This part is the upper shank of an exoskeleton. It joins the knee's output arm to a sliding lower shank and carries the calf cuff's bracket.

Datum: knee axis and the leg's middle plane; X outward.
- Knee arm: tenon 30 × 21.6 mm, ending 107.5 mm below the axis, with M6 threads from both sides at 74 and 98.
- Slider: 38 × 12.7 mm, 100 mm of travel, leaning 8° inward. Its line starts at X = −27, 122 mm below the axis; the slider's inner face lies 5.2 mm outside the line. An M6 clamp stud crosses it 100 mm down the line.
- A 5 mm cover closes the inner side and is held at its edges.
- Calf bracket: 38 mm high, centred 142 mm below the axis, seated at X = 2, on an M6 stud.
- Load: with the slider right out, 1,210 N at the foot bends it by 86 N m at the guide's lower end.
- Both legs alike; 120 a year.

Two directions meet here: the knee arm is upright and the slider leans 8°. I mill both from one 7075-T6 block, cutting the leaning channel on an angle plate, so no joint lies between them.

The top is a socket 30.04 mm wide, with 6.5 mm side walls that take countersunk M6 screws. The channel below runs 171 mm down the slide line. With the slider right out, 85 mm of it stay inside, so the 86 N m become a couple of about 1 kN.

The channel has 0.1 mm of play on each flank and 4.9 mm side walls. The outer wall is 2.6 mm between two low ribs. Three M2.5 screws through each side wall hold the cover.

The calf bracket drops into a cross groove 38.2 mm high, which keeps it from tipping. Nearly 14 mm of metal lie behind the groove, enough for 11 mm of M6 thread.

CAD program (CadQuery, mm):

```python
"""Shank guide."""

import math
import cadquery as cq

SHANK_LEAN = 8
CLEARANCE = {2.5: 2.9, 3: 3.4, 4: 4.5, 5: 5.5, 6: 6.6, 8: 9}
SUNK_HEAD = 2.24  # ISO 10642 head, in thread diameters
SLIDE_PLAY = 0.1  # on each flank of a slide
STUD_SLOT = 6.6  # for the M6 studs of the cam levers
DEEP_CORNER = 5
NECK_W = 10.8
TENON = 15
SHANK_TOP, SHANK_INNER, SHANK_HALF, ROOT_HALF, ROOT_END = -66.5, -27, 24, 21.5, -108
ROOT_SCREWS = (-74, -98)
SLIDE_AT = (SHANK_INNER, 0, -122)
GUIDE_L, GUIDE_T, CHANNEL_HALF, RIB_Y, SLIDER_TOP = 171, 20.5, 19, 17, 14
SLIDER_IN, SLIDER_T, SHANK_STUD = 5.2, 12.7, 100
SLIDER_OUT = SLIDER_IN + SLIDER_T
GUIDE_SCREWS, GUIDE_SCREW_X = (61, 111, 161), 3
CALF_Z = -142
CALF_H = 38
CALF_SEAT = 2

lean_cos, lean_sin = math.cos(math.radians(SHANK_LEAN)), math.sin(math.radians(SHANK_LEAN))
leaning = cq.Plane(origin=SLIDE_AT, xDir=(0, 1, 0), normal=(lean_cos, 0, -lean_sin))
seat = CALF_SEAT + 2


def on_slide(out, down):
    """A point of the leaning slide, as X and Z of the shank."""
    p = leaning.toWorldCoords((0, -down, out))
    return (p.x, p.z)


def block(half, y0, y1, low, high, plane="YZ", r=0):
    """A block between two heights of a plane, with corners of radius r."""
    sketch = cq.Sketch().push([(0, (y0 + y1) / 2)]).rect(2 * half, y1 - y0).reset()
    if r:
        sketch = sketch.vertices().fillet(r).reset()
    return cq.Workplane(plane).workplane(offset=low).placeSketch(sketch).extrude(high - low)


knee = on_slide(GUIDE_T + 1.5, 88)
guide = (
    cq.Workplane("XZ")
    .polyline([
        (SHANK_INNER, SHANK_TOP),
        on_slide(0, 0),
        on_slide(0, GUIDE_L),
        on_slide(GUIDE_T + 0.5, GUIDE_L),
        knee,
        (seat, -172),
        (seat, ROOT_END - 6),
        (NECK_W, ROOT_END),
        (NECK_W, SHANK_TOP),
    ])
    .close()
    .extrude(SHANK_HALF, both=True)
)
for (x, z), r in ((knee, 110), ((seat, -172), 12), ((seat, ROOT_END - 6), 10)):
    guide = guide.edges(cq.selectors.NearestToPointSelector((x, 0, z))).fillet(r)

for side in (-1, 1):
    flank = (
        cq.Workplane("YZ", origin=(-40, 0, 0))
        .polyline([
            (side * ROOT_HALF, -60),
            (side * ROOT_HALF, -105),
            (side * SHANK_HALF, ROOT_END),
            (side * SHANK_HALF, -60),
        ])
        .close()
        .extrude(60)
    )
    guide = guide.cut(flank)

guide = (
    guide
    .cut(block(TENON + 0.02, ROOT_END, -50, -NECK_W, 20, r=DEEP_CORNER))  # takes the knee arm
    .cut(block(40, CALF_Z - CALF_H / 2 - SLIDE_PLAY, CALF_Z + CALF_H / 2 + SLIDE_PLAY, CALF_SEAT, 20))
    .cut(block(CHANNEL_HALF + SLIDE_PLAY, -200, SLIDER_TOP + 0.5, -10, SLIDER_OUT, leaning, DEEP_CORNER))
    .cut(block(RIB_Y, -200, -46, GUIDE_T, 50, leaning, 7))  # between the ribs
)

marks = (
    cq.Workplane(leaning)
    .workplane(offset=GUIDE_T - 0.3)
    .pushPoints([(0, -a) for a in range(SHANK_STUD + 14, SHANK_STUD + 50, 5)])
    .slot2D(6 + 1.3, 1.3)
    .extrude(0.3)
)
stud_hole = (
    cq.Workplane(leaning)
    .workplane(offset=SLIDER_OUT)
    .pushPoints([(0, -SHANK_STUD)])
    .circle(STUD_SLOT / 2)
    .extrude(GUIDE_T - SLIDER_OUT)
)
guide = guide.cut(marks).cut(stud_hole)

# M6 thread; the drill goes deeper than the tap
guide = (
    guide.copyWorkplane(cq.Workplane("YZ", origin=(CALF_SEAT, 0, 0)))
    .pushPoints([(0, CALF_Z)])
    .cboreHole(5, 6, 11, depth=12.6)
)

# blind hole with a drill point
z = ROOT_SCREWS[0]
drill = (
    cq.Workplane("XZ")
    .polyline([(SHANK_INNER, z), (SHANK_INNER, z + 2), (SHANK_INNER + 3, z + 2), (SHANK_INNER + 4.2, z)])
    .close()
    .revolve(360, (SHANK_INNER, z, 0), (0, z, 0))
)
guide = guide.cut(drill)

for side in (-1, 1):
    root = cq.Workplane(cq.Plane((0, side * ROOT_HALF, 0), (-side, 0, 0), (0, side, 0)))
    rail = cq.Workplane(
        cq.Plane(
            (SLIDE_AT[0], side * SHANK_HALF, SLIDE_AT[2]),
            (-side * lean_cos, 0, side * lean_sin),
            (0, side, 0),
        )
    )
    guide = (
        guide.copyWorkplane(root)
        .pushPoints([(0, z) for z in ROOT_SCREWS])
        .cskHole(CLEARANCE[6], SUNK_HEAD * 6, 90, depth=ROOT_HALF - TENON)
    )
    # open holes beside the root screws
    guide = (
        guide.copyWorkplane(root)
        .pushPoints([(side * 15.5, z) for z in ROOT_SCREWS])
        .cskHole(6, 8.5, 90, depth=ROOT_HALF)
    )
    guide = (
        guide.copyWorkplane(rail)
        .pushPoints([(-side * GUIDE_SCREW_X, -a) for a in GUIDE_SCREWS])
        .cboreHole(CLEARANCE[2.5], 4.8, 3, depth=SHANK_HALF - CHANNEL_HALF)
    )

result = guide
```
